Where the lead leaves a small aluminium servo case, something must close the gap, grip the wires and keep them from bending sharply.
- The end wall is 2.8 mm thick. Its notch is 3 mm wide and 4.8 mm deep, open at the case joint, where a flat face closes it during assembly.
- Three wires of 1.2 mm lie side by side along the notch's depth.
- Inside the wall, a circuit board stands 2.3 mm to one side of the notch's centre.
- The part must stay in place when the lead is pulled either way, and keep out dust from -10 to +50 °C.
- It goes in by hand, already threaded on the lead. 3,000 a year.

Closing, gripping and bending relief all ask for something soft, so this is one EPDM moulding.

The neck is 3.4 x 5.1 mm in a notch of 3 x 4.8 mm. When the case closes, its walls round the wires are squeezed by about a fifth, which seals the notch and grips the lead. The opening is a slot of 3.6 x 1.2 mm, just enough for three wires side by side; a blade in the mould forms it.

Two flanges trap the wall between them. The outer one is 4.5 x 6.8 mm and 1.2 mm thick, and covers the notch on all sides, including the joint. The inner one is 0.8 mm thick and only 4.2 mm wide, which clears the board by 0.2 mm.

Outside, a sleeve 4 mm long tapers from 3.3 x 5.7 to 2.4 x 4.5 mm. It grows more flexible toward its end, so the wires bend gradually.

The model, in build123d:

```python
"""Grommet. Its origin is the middle of the face that bears on the case; the sleeve points to -X."""

from build123d import *

LENGTH = 30
BOARD_ROOM_X = -6
BOARD_ROOM_L = 12.4
FLANGE, FLANGE_T, FLANGE_R, FLANGE_EDGE_R = (4.5, 6.8), 1.2, 0.6, 0.4
SLEEVE_ROOT, SLEEVE_TIP, SLEEVE_L, SLEEVE_R = (3.3, 5.7), (2.4, 4.5), 4, 0.4
INNER_FLANGE_W = 4.2
INNER_FLANGE_T = 0.8
GROMMET_NECK = (3.4, 5.1)  # the notch squeezes its walls by a fifth, which grips the lead
END_WALL = LENGTH / 2 + BOARD_ROOM_X - BOARD_ROOM_L / 2
CORE_D = 1.2

with BuildPart() as grommet:
    with BuildSketch(Plane.YZ):
        RectangleRounded(*FLANGE, FLANGE_R)
    extrude(amount=-FLANGE_T)
    fillet(grommet.edges().group_by(Axis.X)[0], FLANGE_EDGE_R)
    for x, size in ((-FLANGE_T, SLEEVE_ROOT), (-FLANGE_T - SLEEVE_L, SLEEVE_TIP)):
        with BuildSketch(Plane.YZ.offset(x)):
            RectangleRounded(*size, SLEEVE_R)
    loft()
    # Neck in the notch, and the flange behind the wall
    with BuildSketch(Plane.YZ):
        Rectangle(*GROMMET_NECK)
    extrude(amount=END_WALL)
    with BuildSketch(Plane.YZ.offset(END_WALL)):
        Rectangle(INNER_FLANGE_W, GROMMET_NECK[1])
    extrude(amount=INNER_FLANGE_T)
    with BuildSketch(Plane.YZ):
        SlotOverall(3 * CORE_D, CORE_D, rotation=90)
    extrude(amount=LENGTH, both=True, mode=Mode.SUBTRACT)

result = grommet.part
```
